Design the handle of a 17.5 mm wide breaker. One finger, at most 10 N, swings it 80 degrees against about 44 N mm (estimate).

Datum: axle and mid-width. x is up, y forward; angles run from up through forward, with the grip at 90 degrees in mid-swing.

- Axle: 2 mm, between case bosses at z ±5.4.
- Case: nose of 6 mm radius round the axle, slot 10.7 mm wide. The slot's upper stop is flat from (4.7, 0.6) to (6.1, 3.7); the lower one mirrors it.
- Link: 1.5 mm wire leg, entering from +z to z 2, 4.3 mm out at 238 degrees.
- Return spring: leg at z -7.1, on a 1.2 mm peg 3.9 mm out at 265 degrees. Case floor at z -7.45.
- Indicator: can stand 5.1 mm from the axle at 211 degrees, z -5.3 to -0.9, in any handle position.

A printed mark shows above the grip when off. The grip takes a sealing wire. The mechanism behind is live. 500,000 yearly.

A finger touches this part and live metal lies behind it, so it is moulded in flame-retardant, glass-filled polyamide, which insulates.

- **Hub:** 9.6 mm across and 10.3 mm wide, it fills the slot with 0.2 mm at each side. Its bore is 2.2 mm.
- **Grip:** centred 8.8 mm from the axle, where 44 N mm takes 44 / 8.8 = 5 N. It widens to 13.4 mm only from 6.5 mm out, so it passes the nose by 0.5 mm.
- **Flanks:** they meet the slot's stops flat after 40 degrees each way.
- **Crank:** its lobe reaches 6 mm from the axle, where the indicator can stand, so it exists on the +z half only. The link's hole is blind.
- **Mark:** a field sunk 0.2 mm keeps the print from rubbing in the slot. It costs the tool's one side slide; all else opens along the axle.

Cores from both sides leave a 1.2 mm web and keep the walls even. A 1.8 mm eye takes the sealing wire.

The model, in OpenSCAD:

```openscad
// Handle.

$fn = 96;

EPS = 0.01;
DRAFT = 0.5;
PLAY = 0.1;
RUN = 0.2;

function polar(radius, angle) = radius * [cos(angle), sin(angle)];

SIDE = 8.75;
WALL = 1.3;
FLOOR = SIDE - WALL;
AXLE_D = 2;
SWING = 80;
HUB_R = 4.8;
HUB_HALF = 5.15;
GRIP_R = 2.3;
GRIP_HALF = 6.7;
GRIP_FROM = 6.8;
GRIP_AT = 8.8;
FLANK = [[3.2, 3.5], [GRIP_R, GRIP_FROM]];
FIELD_DEPTH = 0.2;
FIELD_HALF = 4.2;
FIELD_ANGLE = 44;
SEAL_GROOVE = [GRIP_R - 0.6, GRIP_FROM + 0.4, GRIP_R + 1, GRIP_FROM + 1.4];
SEAL_D = 1.8;
HANDLE_CORES = [for (angle = [0, 180, 305]) [polar(2.85, angle), 0.85], [[0, 5.3], 1.1]];
HANDLE_PEG = polar(3.9, 265);
SPRING_PEG_R = 0.6;
PEG_CHAMFER = 0.25;
CRANK_R = 4.3;
CRANK_OFF = 278;  // under load the link ends 1.6 past dead centre, which holds the handle on with 4 N at the grip
LOBE_R = 1.7;
LOBE = polar(CRANK_R, CRANK_OFF - SWING / 2);
LINK_D = 1.5;
LINK_TIP = 2;

module rect(x0, y0, x1, y1) {
    translate([x0, y0]) square([x1 - x0, y1 - y0]);
}

module disc(at, radius) {
    translate(at) circle(radius);
}

module sector(inner, outer, start, end) {
    intersection() {
        difference() {
            circle(outer);
            circle(inner);
        }
        polygon([[0, 0], polar(2 * outer, start), polar(2 * outer, end)]);
    }
}

// A moulded feature: the convex outline at the height root, narrowing toward the height tip.
module drafted(root, tip) {
    height = abs(tip - root);
    skin = 0.001;
    translate([0, 0, root]) mirror([0, 0, tip < root ? 1 : 0]) hull() {
        linear_extrude(skin) children();
        translate([0, 0, height - skin]) linear_extrude(skin)
            offset(delta = -height * tan(DRAFT)) children();
    }
}

module rod(at, diameter, low, high) {
    translate([at.x, at.y, low]) cylinder(d = diameter, h = high - low);
}

// The disc bulges below the straight foot of the grip.
module grip(tip) {
    drafted(0, tip) disc([0, GRIP_AT], GRIP_R);
    drafted(0, tip) rect(-GRIP_R, GRIP_FROM, GRIP_R, GRIP_AT);
}

// The flanks run on into the grip.
module neck() {
    inside = FLANK[1] + 0.2 * (FLANK[1] - FLANK[0]);
    polygon([FLANK[0], inside, [-inside.x, inside.y], [-FLANK[0].x, FLANK[0].y]]);
}

module spring_peg() {
    low = 0.1 - FLOOR;
    high = PLAY - HUB_HALF;
    translate(HANDLE_PEG) rotate_extrude() polygon([
        [0, low],
        [SPRING_PEG_R - PEG_CHAMFER, low],
        [SPRING_PEG_R, low + PEG_CHAMFER],
        [SPRING_PEG_R, high],
        [0, high]
    ]);
}

difference() {
    union() {
        drafted(0, HUB_HALF) disc(LOBE, LOBE_R);  // the crank stands on the +z side, clear of the indicator
        for (way = [1, -1]) {
            drafted(0, way * HUB_HALF) circle(HUB_R);
            drafted(0, way * HUB_HALF) neck();
            grip(way * GRIP_HALF);
        }
        spring_peg();
    }
    for (way = [1, -1]) {
        for (core = HANDLE_CORES)
            drafted(way * GRIP_HALF, way * 0.6) disc(core[0], core[1]);
        drafted(way * (GRIP_HALF + EPS), -way * EPS) disc([0, GRIP_AT], SEAL_D / 2);  // eye for a sealing wire or a lock
    }
    // sunk field on the hub
    translate([0, 0, -FIELD_HALF]) linear_extrude(2 * FIELD_HALF)
        sector(HUB_R - FIELD_DEPTH, HUB_R + 1, 0, FIELD_ANGLE);
    // groove along half the grip
    drafted(-GRIP_HALF - EPS, 0)
        rect(SEAL_GROOVE[0], SEAL_GROOVE[1], SEAL_GROOVE[2], SEAL_GROOVE[3]);
    rod([0, 0], AXLE_D + RUN, -HUB_HALF - EPS, HUB_HALF + EPS);
    rod(LOBE, LINK_D + RUN, LINK_TIP - RUN, HUB_HALF + EPS);
}
```
